- Purpose: take up the differing lengths of battery packs in a toy drone, so that they don't rattle, and soften a nose-first fall.
- Datum: the flat front stop of the battery bay, 11 mm wide. The bay's floor lies under it and a roof 7.8 mm above the floor.
- The latch behind the pack stands 39 mm from the stop.
- Packs: 17 mm wide, 7 mm thick, 36 to 37.5 mm long. They slide in from the rear, square to the stop.
- In a fall the pack pushes forward with 9 N.
- The pad stays in place while packs are changed.
- 100,000 a year.

The gap in front of the pack is 39 − 37.5 = 1.5 mm at the least and 39 − 36 = 3 mm at the most. A foam pad 3 mm thick would just touch the shortest pack: with no squeeze to hold it, that pack could still rattle in the 7.8 − 7 = 0.8 mm that it has in height. The pad is therefore 4 mm thick, in soft open-cell polyurethane foam. The shortest pack squeezes it by 1 mm and the longest by 2.5 mm. At 1 mm such foam pushes with about 0.004 × 60 = 0.24 N. With a friction of about 0.4 at each end of the pack, that holds 2 × 0.4 × 0.24 = 0.19 N, twice the 0.09 N that a pack of 8.7 g weighs. So the pack doesn't knock about when the drone is tipped over, though a hard shake can still shift it. The long ones are a little harder to push past the latch, but at about 0.01 MPa such foam resists with only 0.01 × 60 = 0.6 N.

At 10 x 6 mm it stays inside the 11 mm stop and inside the pack's 7 mm thickness, clear of floor and roof. In a fall it carries 9/60 = 0.15 MPa. It may then go flat, and the stop takes the rest.

The piece is cut from self-adhesive sheet on a steel-rule die, with 0.5 mm corners, and stuck to the stop.

The model, in OpenSCAD:

```openscad
// Battery pad, drawn lying flat: in the bay x runs across the stop, y up it and z along the pack.

$fn = 96;

pad_size = [10, 6];
pad_t = 4;  // soft open-cell foam; the gap in front of the pack is 1.5 to 3
corner_r = 0.5;

linear_extrude(pad_t)
    offset(r = corner_r)
        square([pad_size.x - 2 * corner_r, pad_size.y - 2 * corner_r], center = true);
```
